Design the upper half of the gearbox that drives a toy car's rear axle; 100,000 a year.

Origin: axle's centre, in the joint plane; y forward, x to the car's own left, mm.

- Axle: 2 across. Its gear has radius 6.8.
- Gear pins, 1 × 14, at y 8.25 and 15.3, with gears of radius 5.6. These gears lie within x ±5.
- Motor: 7 × 16, axis at y 22.05, from x −6.2 to −22.2, with an O-ring of 1 mm cord round it at x −14. Its pinion, of radius 1.73, lies from x −5.2 to −1.2. The motor needs cooling air.
- The lower half mirrors these seats. It has 1.5 mm pegs at (−10.5, 28.85) and (3.5, −10.4).
- Posts for 1.4 × 6 tapping screws, with 2.7 mm heads, stand below (−14, 15.25), (−14, 28.85), (0, −10.4) and (0, 27.65).

At stall the axle gets 35 mN m, and the halves must stay shut. The gears are greased after assembly.

All axes lie in the joint plane, so each half holds half of every seat, and the cover leaves its mould without slides. I use PA6 with 0.65 mm walls for low mass and a tough bearing.

The chamber follows the gears 0.5 mm or more outside their tips. The axle's bore is 2.15 mm for free running, and the pins' bores are their own 1 mm.

At stall the axle's gear pushes with 35 / 6.6 = 5.3 N, square to the joint, and so tries to open it. Ears 1 mm thick therefore take a screw at each end of the gear train. The other two screws sit on either side of the motor's O-ring and squeeze it in its groove, which stops the can from turning.

Two windows, one on each side of that ring, leave the can bare to the air. A third, 7 mm wide over the gears, lets grease in. Two 1.7 mm holes find the pegs of the lower half.

The part in FreeCAD (millimetres):

```python
"""Gearbox cover. Here the axle lies at y = 70 and y runs toward the car's rear; the joint plane is z = 0, and the cover stands above it."""

import math
import FreeCAD as App
import Part
from FreeCAD import Vector

REAR_Y = 70
THIN = 0.75
NYLON = 0.65
DRAFT = 1
SLIM_DRAFT = 0.6
CLEAR = 1.55
RING_CORD = 1
RING_SQUEEZE = 0.22
ring_seat = lambda d, cord=RING_CORD: d + 2 * cord * (1 - RING_SQUEEZE)
MODULE = 0.3
PINION_TEETH = 9
STEP_TEETH = 36
STEP_PINION_TEETH = 11
AXLE_TEETH = 44
centres = lambda pinion, wheel: MODULE * (pinion + wheel) / 2  # the gearbox is nylon, whose swelling in room air adds the play
PEG_D = 1.6
AXLE_D = 2
STEP_Y = (REAR_Y - centres(STEP_PINION_TEETH, AXLE_TEETH) - centres(STEP_PINION_TEETH, STEP_TEETH), REAR_Y - centres(STEP_PINION_TEETH, AXLE_TEETH))
DRIVE_Y = STEP_Y[0] - centres(PINION_TEETH, STEP_TEETH)
DRIVE_D, DRIVE_L, DRIVE_FACE, MOTOR_MOUTH = 7, 16, -6.2, 4.6
DRIVE_RING_X = -14  # the motor's ring lies between two screws
DRIVE_WINDOWS = [(-20.8, -15.9), (-12.1, -7.6)]
DRIVE_WINDOW_Z = 2.1
GEAR_HALF = 5
GEAR_ROOM = 5.2
GEAR_PIN_D = 1
GEAR_PIN_L = 14
EAR_T = 1
EAR_R = 2.5
AXLE_PLAY = 0.15
GEARBOX_SCREWS, GEARBOX_PEGS = [(DRIVE_RING_X, DRIVE_Y - 6.8), (DRIVE_RING_X, DRIVE_Y + 6.8), (0, 80.4), (0, DRIVE_Y - 5.6)], [(-10.5, DRIVE_Y - 6.8), (3.5, 80.4)]


def lean(height, draft=DRAFT):
    return abs(height) * math.tan(math.radians(draft))


def turned(outline, y):
    """A body of revolution about the axis along x at y, from an outline of (x, radius)."""
    points = [Vector(x, y, -r) for x, r in outline]
    face = Part.Face(Part.makePolygon(points + points[:1]))
    return face.revolve(Vector(0, y, 0), Vector(1, 0, 0), 360)


def rod(d, x0, x1, y):
    """A round boss or hole along x."""
    return turned([(x0, 0), (x0, d / 2), (x1, d / 2), (x1, 0)], y)


def block(xs, ys, free, root, draft=DRAFT, r=0):
    """A rib, pad or pocket that spans xs and ys at height free, and is wider toward root."""

    def outline(z, more):
        x0, x1, y0, y1 = xs[0] - more, xs[1] + more, ys[0] - more, ys[1] + more
        if not r:
            return Part.makePolygon([Vector(x0, y0, z), Vector(x1, y0, z), Vector(x1, y1, z), Vector(x0, y1, z), Vector(x0, y0, z)])
        radius = r + more
        middles = [(x1 - radius, y1 - radius), (x0 + radius, y1 - radius), (x0 + radius, y0 + radius), (x1 - radius, y0 + radius)]
        arcs = []
        for i, (x, y) in enumerate(middles):
            angles = [math.radians(90 * i + turn) for turn in (0, 45, 90)]
            arcs.append([Vector(x + radius * math.cos(t), y + radius * math.sin(t), z) for t in angles])
        edges = []
        for i, arc in enumerate(arcs):
            edges.append(Part.Arc(*arc).toShape())
            edges.append(Part.LineSegment(arc[2], arcs[(i + 1) % 4][0]).toShape())
        return Part.Wire(edges)

    return Part.makeLoft([outline(free, 0), outline(root, lean(root - free, draft))], True, True)


def about(middle, size):
    return middle - size / 2, middle + size / 2


def twin(a, ra, b, rb):
    """Two circles and what lies between their tangents."""
    way, side = math.atan2(b[1] - a[1], b[0] - a[0]), math.acos((ra - rb) / math.dist(a, b))
    on = lambda c, r, t: Vector(c[0] + r * math.cos(way + t), c[1] + r * math.sin(way + t), 0)
    edges = [
        Part.Arc(on(a, ra, side), on(a, ra, math.pi), on(a, ra, -side)),
        Part.LineSegment(on(a, ra, -side), on(b, rb, -side)),
        Part.Arc(on(b, rb, -side), on(b, rb, 0), on(b, rb, side)),
        Part.LineSegment(on(b, rb, side), on(a, ra, side)),
    ]
    return Part.Face(Part.Wire([edge.toShape() for edge in edges]))


def gear_chamber(wall):
    """The room round the gears and the motor, and so much of a wall, over the axes. The screws squeeze the motor's ring in its groove."""
    can, groove, half = DRIVE_D / 2 + 0.03 + wall, ring_seat(DRIVE_D) / 2 + wall, RING_CORD / 2 + 0.1 + 0.8 * wall
    room = lambda count: MODULE * (count + 2) / 2 + 0.4 + wall
    # x and y of the outlines become y and z
    upright = App.Placement(Vector(-10, 0, 0), App.Rotation(Vector(1, 1, 1), 120))
    gears, drive = [
        face.transformed(upright.toMatrix()).extrude(Vector(20, 0, 0))
        for face in (
            twin((REAR_Y, 0), room(AXLE_TEETH), (STEP_Y[0], 0), room(STEP_TEETH)),
            twin((STEP_Y[0], 0), room(STEP_TEETH) - 1, (DRIVE_Y, 0), 2.8 + wall),
        )
    ]
    chamber = gears.fuse(drive).removeSplitter()
    chamber = chamber.common(block(about(0, 2 * (GEAR_ROOM + wall - 0.1)), (0, 100), 9, 0, SLIM_DRAFT))
    motor = rod(2 * can, DRIVE_FACE - DRIVE_L - 0.2 - wall, DRIVE_FACE + wall, DRIVE_Y)
    ring = [(-half - 0.2, 0), (-half - 0.2, can - 0.1), (-half, groove), (half, groove), (half + 0.2, can - 0.1), (half + 0.2, 0)]
    ring = turned([(DRIVE_RING_X + x, r) for x, r in ring], DRIVE_Y)
    return chamber.fuse(motor).fuse(ring).removeSplitter()


cover = gear_chamber(NYLON)
for y in STEP_Y:
    cover = cover.fuse(rod(GEAR_PIN_D + 2 * THIN, -GEAR_PIN_L / 2 - THIN, GEAR_PIN_L / 2 + THIN, y))
cover = cover.fuse(rod(AXLE_D + 2 * THIN + 0.2, -GEAR_PIN_L / 2, GEAR_PIN_L / 2, REAR_Y))
cover = cover.removeSplitter().common(Part.makeBox(100, 100, 20, Vector(-50, 0, 0)))

ears = [
    twin(GEARBOX_SCREWS[0], EAR_R, GEARBOX_SCREWS[1], EAR_R),
    twin(GEARBOX_PEGS[0], EAR_R - 0.5, (GEARBOX_PEGS[0][0], DRIVE_Y), EAR_R - 0.5),
    twin(GEARBOX_SCREWS[2], EAR_R, GEARBOX_PEGS[1], EAR_R),
    twin(GEARBOX_SCREWS[3], EAR_R, (0, DRIVE_Y), GEAR_HALF),
]
for ear in ears:
    cover = cover.fuse(ear.extrude(Vector(0, 0, EAR_T)))
cover = cover.removeSplitter()

cuts = [gear_chamber(0)]
cuts += [rod(GEAR_PIN_D, -GEAR_PIN_L / 2 - 0.1, GEAR_PIN_L / 2 + 0.1, y) for y in STEP_Y]
cuts.append(rod(AXLE_D + AXLE_PLAY, -GEAR_PIN_L, GEAR_PIN_L, REAR_Y))
cuts.append(rod(MOTOR_MOUTH, DRIVE_FACE - DRIVE_L - 2, 0, DRIVE_Y))
cuts += [Part.makeCylinder(CLEAR / 2, 2 * EAR_T, Vector(x, y, -EAR_T)) for x, y in GEARBOX_SCREWS]
# Windows that leave the motor's can bare on both sides of its ring
cuts += [block(xs, about(DRIVE_Y, DRIVE_D + 2), DRIVE_WINDOW_Z, DRIVE_D) for xs in DRIVE_WINDOWS]
for x, y in GEARBOX_PEGS:
    r = (PEG_D + 0.1) / 2
    cuts.append(Part.makeCylinder(r, EAR_T, Vector(x, y, 0)))
    cuts.append(Part.makeCone(r + 0.2, r, 0.2, Vector(x, y, 0)))
cuts.append(block(about(0, 7), (STEP_Y[0] - 2, REAR_Y + 1), 4, 10, r=1))  # to grease the gears
for tool in cuts:
    cover = cover.cut(tool)

result = cover.removeSplitter()
Part.show(result)
```
